The belly of a toy spider, 300,000 a year, carries all its other parts through 850 mm falls and a 70 N pull on the soft fangs. From the axle's centre (x along it, y rearward, z up) it meets the upper shell at z 0, 30 mm wide from y −18.4 to 37.6, with screws at (±10.5, 8.4); it seats 4.4 mm gearbox bearings at x ±13 to ±14.8, clears 4.8 mm hub sleeves beyond, and holds the motor's flat at z 5.7, a 4 mm square tail post at y 8.4 below z −7.2, and an 8.5×3.5×3.7 mm switch ending at y 35.9. Three LR44 cells lie along x at y 18.2, z −1.9, between 7.8 mm contacts backed at x ±9.55, above a 2 mm door (inner face z −8, M2 screw at (3, 28)); the head's 4 mm boss reaches z −2.8 at y −22.6, through a 2 mm mouthpiece.

So many neighbours at this volume call for one ABS moulding, with a 1 mm skin and about 1° of draft. The bearing seats and the switch opening are halved at z 0, so the mould opens straight up and down without slides.

The cell bay is 12 mm wide for 11.6 mm cells. A closed frame surrounds the door on all sides, and slots hold the contacts. A saddle rises from the bay to the motor's flat, with a notch for a lead at each side.

The tail post sits in a 4.15 mm square socket, and its screw comes from inside through a 1.2 mm floor, so it is out of a child's reach.

The head stands on a chin, a plate 1.2 mm thick. Alone it would be too weak for the fangs' pull, so two keels about 1.2 mm thick run back under it into the belly. The estimate is 80 N against 70, which has to be tested.

The part in build123d (millimetres):

```python
"""Lower shell."""

import math
from functools import cache
from build123d import *

DRAFT = 1
PLAY, SLACK, LEAD_IN = 0.05, 0.12, 0.3  # a side: in small seats, and between large mouldings
FAR = 60  # longer than the body in any direction
BODY_ROWS = [(-18.8, 7.4, 9.5, 2.1, 3.9, 1.8), (-16.3, 9.3, 13.2, 2.3, 4.6, 1.8), (-14, 10.9, 16.4, 2.6, 5.4, 1.8), (-11, 12.4, 18.6, 2.8, 6.6, 2),
             (-6, 13.9, 20.4, 3, 8.5, 2.3), (1, 14.8, 21.4, 2.9, 9.1, 3), (7, 15, 21.8, 2.8, 9.1, 3.1), (13, 14.5, 21.4, 2.7, 9, 3.1), (18, 13.5, 20.6, 2.8, 8.9, 3.1),
             (23, 12.1, 19.3, 3, 8.3, 3.1), (28, 10.2, 17.8, 3.2, 7.5, 3.1), (32.5, 8.1, 15.9, 3.3, 6.7, 3.1), (36, 6.3, 13.4, 3.4, 5.8, 3.1), (38.2, 4.6, 10.2, 3.2, 4.7, 3)]
BODY_FRONT = -18.4
BODY_REAR = 37.6
WALL = 1
BOSS_ROOT_X = 13.3
BOSS_X = 16
NECK_D = 7.4
NECK_X = 17.5
HEAD_AT = (0, -22.6, 1)
MOUTH_T = 2
HEAD_PILOT_L = 0.8
CHIN_Y, CHIN_W, CHIN_T, CHIN_ROUND, CHIN_BOSS_D, CHIN_PEG_AT, CHIN_PEG_D = (-28.2, -16.2), 7.6, 1.2, 0.8, 5.6, (1.8, -26.6), 1.6
KEEL_X, KEEL_FLANK = (2.4, 3.55), [(-27.6, -3), (-24, -5.8), (-18, -7.2), (-10, -8.2), (-2, -8.6)]  # two keels carry the chin on the belly
HUB_SLEEVE_D = 4.8
TAIL_Y, TAIL_POST, TAIL_POST_Z = 8.4, 4, -7.2
CROWN_AT = (-2.5, 10.7)
MOTOR_FLATS = 10
CASE_SHOULDER_X = 12.9
CASE_BEARING_D = 4.4
CASE_BEARING_X = 14.8
BAY_AT, BAY_D, BAY_X, BAY_WALL = (18.2, -1.9), 12, 8.4, 1
NOTCH_X, NOTCH_Y, NOTCH_Z = (-7.2, -0.6), 26.8, 0.4  # room for a fingernail behind the cells
MARK_X, MARK_L, MARK_W, MARK_DEPTH = 4, 3.4, 0.8, 0.2  # plus and minus in the bay's roof, to IEC 62115
DOOR_Z, DOOR_T, DOOR_X, DOOR_Y = -8, 2, 9.3, (11.2, 31.2)  # its inner face
DOOR_WAIST_Y = 24.6
DOOR_REAR_X = 6.4
DOOR_ROUND = 1
FRAME_Y = 8.8
DOOR_TONGUE_X, DOOR_TONGUE_L, DOOR_RIB, DOOR_PLAY = (3.6, 7.2), 1.6, 1.6, 0.15
DOOR_SCREW_X = 3
DOOR_SCREW_Y = 28
DOOR_SCREW_L = 6
DOOR_ENGAGED = 2
DOOR_EAR_D = 5.4
DOOR_EAR_Z = -7
DOOR_WEB = 1.4
FUNNEL_D = 4
INSERT_D, INSERT_L = 3, 3  # M2 heat-set insert
CONTACT_X, CONTACT_T, CONTACT_W, CONTACT_Z = 9.55, 0.2, 7.8, (-7, 3.9)  # its back
LEAF_W = 2.8
SADDLE_Y, SADDLE_X, LEAD_X, LEAD_Z, LEAD_D = 22.4, 8.6, 7, 4.6, 0.6  # the motor's saddle has a notch for each contact's lead
SWITCH_SIZE = (8.5, 3.5, 3.7)
SWITCH_Y = 35.9
SWITCH_TRAVEL = 2
KNOB = 1.5
SCREW_CLEAR = 2.2
SCREW_SINK_D = 4.2
SCREW_BOSS_D = 4
BODY_SCREW_AT, BODY_SCREW_Z, BODY_BOSS_Z = (10.5, 8.4), -2.3, -0.8
HEAD_SCREW_Z, TAIL_SCREW_Z = -3.9, -6
DOOR_SEAT_Z = DOOR_EAR_Z - DOOR_WEB
INSERT_Z = DOOR_SEAT_Z + DOOR_SCREW_L - DOOR_ENGAGED
MOTOR_Z = CROWN_AT[1]
SIDES = (1, -1)
SLOPE = math.tan(math.radians(DRAFT))


def eased(rows, count):
    """Rows at even steps, on curves that pass through the given ones without overshooting them."""
    steps = [math.dist(a[:3], b[:3]) for a, b in zip(rows, rows[1:])]
    rates = [[(v - u) / h for u, v in zip(a, b)] for a, b, h in zip(rows, rows[1:], steps)]
    slopes = [rates[0], *([2 * p * q / (p + q) if p * q > 0 else 0 for p, q in zip(a, b)] for a, b in zip(rates, rates[1:])), rates[-1]]
    out = []
    for i in range(count):
        s, k = i * sum(steps) / (count - 1), 0
        while k < len(steps) - 1 and s > steps[k]:
            s, k = s - steps[k], k + 1
        t, h = s / steps[k], steps[k]
        out.append([(1 + 2 * t) * (1 - t) ** 2 * a + t * (1 - t) ** 2 * h * p + t * t * (3 - 2 * t) * b + t * t * (t - 1) * h * q
                    for a, b, p, q in zip(rows[k], rows[k + 1], slopes[k], slopes[k + 1])])
    return out


def oval(angle, fullness):
    """A point of the unit superellipse: fullness 2 is a circle, 4 a rounded square."""
    c, s = math.cos(angle), math.sin(angle)
    r = (abs(c) ** fullness + abs(s) ** fullness) ** (-1 / fullness)
    return r * c, r * s


@cache
def skin(rise=0.0, side=1):
    """The back (side 1) or the belly (side -1) as a solid, grown by rise. It runs a little past the parting and both ends."""
    rows, wires = eased(BODY_ROWS, 18), []
    for k, row in enumerate(rows):
        a, b = rows[max(k - 1, 0)], rows[min(k + 1, len(rows) - 1)]
        half, high = (row[i] + rise * min(math.hypot(1, (b[i] - a[i]) / (b[0] - a[0])), 1.6) for i in (1, 2 if side > 0 else 4))
        arch = [oval(math.radians(-12 + 12 * i), row[3 if side > 0 else 5]) for i in range(18)]
        points = [Vector(x * (half - 0.025 * z * high), row[0], side * z * high) for x, z in arch]
        wires.append(Wire([Edge.make_spline(points, parameters=list(range(18))), Edge.make_line(points[-1], points[0])]))
    return Solid.make_loft(wires)


def face_of(points, plane=Plane.XY):
    return plane * Face(Wire.make_polygon(points))


def both_halves(plan):
    """The whole plan from its left half."""
    return [*plan, *((-x, y) for x, y in reversed(plan) if x)]


def crosswise(flank, left=-FAR, right=FAR):
    """A prism along X."""
    return Solid.extrude(face_of(flank, Plane.YZ.offset(left)), (right - left, 0, 0))


def block(x, y, z):
    """A box between two values on each axis."""
    return Solid.make_box(*(abs(b - a) for a, b in (x, y, z)), Plane((min(x), min(y), min(z))))


def rod(start, end, d, end_d=None):
    """A cylinder or cone between two points."""
    way = Vector(end) - Vector(start)
    plane = Plane(start, z_dir=way)
    return Solid.make_cone(d / 2, end_d / 2, way.length, plane) if end_d else Solid.make_cylinder(d / 2, way.length, plane)


def peg(root, tip, d):
    """A round peg with a lead-in at its tip."""
    with BuildPart() as pin:
        with BuildSketch(Plane(root, z_dir=Vector(tip) - Vector(root))):
            Circle(d / 2)
        extrude(amount=math.dist(root, tip))
        chamfer(pin.faces().sort_by_distance(tip)[0].edges(), LEAD_IN)
    return pin.part


def pair(shape):
    """A feature of the left side and its twin on the right."""
    return [shape, shape.mirror(Plane.YZ)]


def trunk(inset=0.0, side=1):
    """All between the drafted end faces of a shell, on its side of the parting."""
    lean, front, rear, low = FAR * SLOPE, BODY_FRONT + inset, BODY_REAR - inset, -side * inset / 2
    return crosswise([(front, low), (rear, low), (rear - lean, side * FAR), (front + lean, side * FAR)])


@cache
def axle_neck():
    """The round neck behind the left hub."""
    with BuildPart() as neck:
        with BuildSketch(Plane.XZ):
            Polygon((BOSS_ROOT_X, 0), (NECK_X, 0), (NECK_X, 1), (NECK_X - 0.15, NECK_D / 2), (BOSS_ROOT_X, NECK_D / 2), align=None)
        revolve(axis=Axis.X)
    return neck.part


def axle_way():
    """The seats of the gear case's bearings, and room for the hubs' sleeves."""
    return [rod((-NECK_X, 0, 0), (NECK_X, 0, 0), CASE_BEARING_D + 2 * PLAY), *pair(rod((CASE_BEARING_X - 0.2, 0, 0), (FAR, 0, 0), HUB_SLEEVE_D + 0.8))]


def knob_way():
    reach, half = (KNOB + SWITCH_TRAVEL) / 2 + 0.35, KNOB / 2 + 0.25
    return block((-reach, reach), (SWITCH_Y - 1, FAR), (-half, half))


def rib(x, y, foot, tip):
    """A drafted rib along Z, of that plan at its tip."""
    g = abs(tip - foot) * 0.6 * SLOPE
    plan = lambda g, z: Wire.make_polygon([(x[0] - g, y[0] - g, z), (x[1] + g, y[0] - g, z), (x[1] + g, y[1] + g, z), (x[0] - g, y[1] + g, z)])
    return Solid.make_loft([plan(g, foot), plan(0, tip)], ruled=True)


def post(x, y, foot, tip, d):
    """A drafted boss or cored hole along Z, of that diameter at its tip."""
    return rod((x, y, foot), (x, y, tip), d + 2 * abs(tip - foot) * 0.8 * SLOPE, d)


def bearing_pads(foot, tip):
    """They carry the gear case's bearings and stop its shoulders"""
    return pair(rib((CASE_SHOULDER_X + 0.1, BOSS_X), (-NECK_D / 2 + 0.3, NECK_D / 2 - 0.3), foot, tip))


def cell_room(grow=0.0, x=BAY_X):
    """The cell bay: round above the cells' axis, drafted toward the door."""
    (y, z), r = BAY_AT, BAY_D / 2 + grow
    with BuildPart() as room:
        with BuildSketch(Plane.YZ):
            with BuildLine():
                CenterArc((y, z), r, 0, 180)
                Polyline((y - r, z), (y - r - 0.08, DOOR_Z - DOOR_T), (y + r + 0.08, DOOR_Z - DOOR_T), (y + r, z))
            make_face()
        extrude(amount=x + 0.2, both=True)
        extrude(face_of([(-x - 0.15, -10), (x + 0.15, -10), (x - 0.05, 6), (-x + 0.05, 6)] if not grow else [(-x - 0.2, -10), (x + 0.2, -10), (x, 6), (-x, 6)], Plane.XZ),
                amount=FAR, both=True, mode=Mode.INTERSECT)
    return room.part


def leaf_windows():
    """Each lets a contact's leaf down into the bay, as far out as it stands when free."""
    return pair(rib((BAY_X - 1.8, CONTACT_X - 0.15), (BAY_AT[0] - LEAF_W / 2 - 0.5, BAY_AT[0] + LEAF_W / 2 + 0.5), BAY_D / 2, CONTACT_Z[0]))


def nail_notch(grow=0.0):
    """Room behind the cells, to hook the first one out."""
    with BuildPart() as notch:
        for z, out in ((DOOR_Z - 0.5 + 1.2 * grow, grow), (NOTCH_Z + grow, grow - (NOTCH_Z - DOOR_Z) * SLOPE)):
            with BuildSketch(Plane.XY.offset(z)):
                with Locations((sum(NOTCH_X) / 2, (BAY_AT[0] + NOTCH_Y) / 2)):
                    RectangleRounded(NOTCH_X[1] - NOTCH_X[0] + 2 * out, NOTCH_Y - BAY_AT[0] + 2 * out, 2 + out)
        loft(ruled=True)
    return notch.part


def polarity_marks():
    """Plus at the left end of the bay's roof, minus at the right."""
    with BuildPart() as marks:
        with BuildSketch(Plane.XY.offset(BAY_AT[1])):
            with Locations(*((side * MARK_X, BAY_AT[0]) for side in SIDES)):
                Rectangle(MARK_L, MARK_W)
            with Locations((MARK_X, BAY_AT[0])):
                Rectangle(MARK_W, MARK_L)
        extrude(amount=BAY_D)
        add(rod((-BAY_X, *BAY_AT), (BAY_X, *BAY_AT), BAY_D + 2 * MARK_DEPTH), mode=Mode.INTERSECT)
    return marks.part


def door_plan(grow=0.0, front=DOOR_Y[0]):
    """The outline of the door, grown all round; it narrows toward the rear with the belly."""
    outline = face_of(both_halves([(DOOR_X + grow, front - grow), (DOOR_X + grow, DOOR_WAIST_Y + grow / 5), (DOOR_REAR_X + 0.65 * grow, DOOR_Y[1] + grow)]))
    return outline.fillet_2d(DOOR_ROUND + grow / 2, outline.vertices())


def door_outline(grow=0.0):
    return Solid.extrude(Pos(0, 0, DOOR_Z) * door_plan(grow), (0, 0, -DOOR_T - grow))


def door_tongues(grow=0.0):
    """Their roots run back into the door's front rib."""
    x = (DOOR_TONGUE_X[0] - grow, DOOR_TONGUE_X[1] + grow)
    return pair(block(x, (DOOR_Y[0] - DOOR_TONGUE_L - grow, BAY_AT[0] - BAY_D / 2 + 1), (DOOR_Z, DOOR_Z + DOOR_RIB + grow)))


def door_ear(grow=0.0):
    """The boss on the door that takes the screw's head."""
    return rod((DOOR_SCREW_X, DOOR_SCREW_Y, DOOR_Z), (DOOR_SCREW_X, DOOR_SCREW_Y, DOOR_EAR_Z), DOOR_EAR_D + 2 * grow, DOOR_EAR_D - 0.4 + 2 * grow)


@cache
def make_lower_shell():
    floor, (bay_y, bay_z) = DOOR_Z - DOOR_T, BAY_AT
    with BuildPart() as fittings:
        x, y = BODY_SCREW_AT
        add(pair(post(x, y, floor, 1, SCREW_SINK_D + 1.9)))
        add(pair(rib((x, 16), (y - 2.2, y + 2.2), floor, 1)))
        add(bearing_pads(floor, 1))
        add(post(0, TAIL_Y, floor, TAIL_SCREW_Z, TAIL_POST + 2.4))
        add(post(DOOR_SCREW_X, DOOR_SCREW_Y, floor, INSERT_Z + INSERT_L, 2 * INSERT_D))
        add(post(DOOR_SCREW_X, DOOR_SCREW_Y, floor, DOOR_EAR_Z + WALL, DOOR_EAR_D + 2 * WALL))
        # the switch lies on two stepped ribs, against their stops
        half = SWITCH_SIZE[0] / 2
        add(pair(rib((half - 0.9, half + 1), (SWITCH_Y - SWITCH_SIZE[1] - 1.2, BODY_REAR), floor, -PLAY)))
    with BuildPart() as bay:
        add(cell_room(BAY_WALL, CONTACT_X - 0.55))
        add(pair(rib((BAY_X - 0.2, CONTACT_X + WALL - 0.1), (bay_y - CONTACT_W / 2 - WALL, bay_y + CONTACT_W / 2 + WALL), floor, CONTACT_Z[1])))
        add(nail_notch(BAY_WALL))
        # saddle of the motor, with the notches that the leads are pressed into
        saddle = MOTOR_Z - MOTOR_FLATS / 2 - SLACK
        add(rib((-SADDLE_X, SADDLE_X), (SADDLE_Y - WALL / 2, SADDLE_Y + WALL / 2), bay_z, saddle))
        notch = [(LEAD_X + side * w, z) for side in SIDES for w, z in ((LEAD_D / 2 + PLAY, LEAD_Z - LEAD_D / 2 - PLAY), (LEAD_D / 2 + PLAY, saddle - 0.4), (LEAD_D + 0.2, saddle + 0.1))[::side]]
        add(pair(Solid.extrude(face_of(notch, Plane.XZ.offset(-SADDLE_Y - WALL)), (0, -2 * WALL, 0))), mode=Mode.SUBTRACT)
    with BuildPart() as room:
        add(skin(-WALL, -1) & trunk(WALL, -1))
        with BuildSketch(Plane.XY.offset(DOOR_Z + WALL)):  # over the rear of the door's seat
            add(door_plan(-0.3, bay_y + CONTACT_W / 2))
        extrude(amount=bay_z - DOOR_Z, taper=-DRAFT)
        add(fittings.part, mode=Mode.SUBTRACT)
    with BuildPart() as shell:
        add(skin(0, -1))
        add(pair(axle_neck()))
        add(trunk(0, -1), mode=Mode.INTERSECT)
        with BuildSketch(Plane.XY.offset(floor)):  # the frame shuts the door in on all sides
            add(door_plan(DOOR_PLAY + WALL, FRAME_Y + DOOR_PLAY + WALL))
        extrude(amount=bay_z - floor, taper=-DRAFT)
        with BuildSketch(Plane.XY.offset(-MOUTH_T)):  # chin, with the front screw's boss, its keels, and two pegs that the mouth is pressed on
            with Locations((0, sum(CHIN_Y) / 2)):
                RectangleRounded(CHIN_W, CHIN_Y[1] - CHIN_Y[0], CHIN_ROUND)
        extrude(amount=-CHIN_T, taper=5)
        add(post(0, HEAD_AT[1], -MOUTH_T, HEAD_SCREW_Z, CHIN_BOSS_D))
        add(pair(rib(KEEL_X, (CHIN_Y[0], 0), -MOUTH_T, floor) & crosswise([*KEEL_FLANK, (KEEL_FLANK[-1][0], KEEL_FLANK[0][1])])))
        add(pair(peg((*CHIN_PEG_AT, -MOUTH_T), (*CHIN_PEG_AT, LEAD_IN), CHIN_PEG_D)))
        add(room.part, mode=Mode.SUBTRACT)
        add(bay.part)
        add([*axle_way(), knob_way(), cell_room(), door_outline(DOOR_PLAY), *door_tongues(DOOR_PLAY), door_ear(0.2)], mode=Mode.SUBTRACT)
        add([nail_notch(), polarity_marks()], mode=Mode.SUBTRACT)
        # slots of the contacts, with windows for their leaves
        add(pair(rib((CONTACT_X - CONTACT_T - 2 * PLAY, CONTACT_X), (bay_y - CONTACT_W / 2 - PLAY, bay_y + CONTACT_W / 2 + PLAY), *CONTACT_Z[::-1])), mode=Mode.SUBTRACT)
        add(leaf_windows(), mode=Mode.SUBTRACT)
        add(block((-half - 0.1, half + 0.1), (SWITCH_Y - SWITCH_SIZE[1] - 0.1, SWITCH_Y + 0.1), (-SWITCH_SIZE[2] / 2, 1)), mode=Mode.SUBTRACT)
        for x, y, seat in [(0, HEAD_AT[1], HEAD_SCREW_Z), *((side * BODY_SCREW_AT[0], BODY_SCREW_AT[1], BODY_SCREW_Z) for side in SIDES)]:
            add([post(x, y, floor - 1, seat, SCREW_SINK_D), rod((x, y, seat), (x, y, 1), SCREW_CLEAR)], mode=Mode.SUBTRACT)
        add(pair(rod((*BODY_SCREW_AT, BODY_BOSS_Z), (*BODY_SCREW_AT, 1), SCREW_BOSS_D)), mode=Mode.SUBTRACT)
        add(rod((0, HEAD_AT[1], -MOUTH_T - HEAD_PILOT_L), (0, HEAD_AT[1], -MOUTH_T), SCREW_BOSS_D + PLAY, SCREW_BOSS_D + SLACK), mode=Mode.SUBTRACT)
        with BuildSketch(Plane.XY.offset(TAIL_POST_Z)):
            with Locations((0, TAIL_Y)):
                RectangleRounded(TAIL_POST + 0.15, TAIL_POST + 0.15, 1.2)
        extrude(amount=-4, mode=Mode.SUBTRACT)
        add(rod((0, TAIL_Y, floor), (0, TAIL_Y, 0), SCREW_CLEAR), mode=Mode.SUBTRACT)
        # a funnel leads the door's screw to the insert, which is melted in from inside, down to a shoulder
        with Locations(Plane((DOOR_SCREW_X, DOOR_SCREW_Y, DOOR_EAR_Z), z_dir=(0, 0, -1))):
            CounterSinkHole(SCREW_CLEAR / 2, FUNNEL_D / 2, INSERT_Z - DOOR_EAR_Z, 70)
        with Locations((DOOR_SCREW_X, DOOR_SCREW_Y, INSERT_Z + INSERT_L)):
            Hole(INSERT_D / 2, INSERT_L)
    return shell.part


result = make_lower_shell()
```
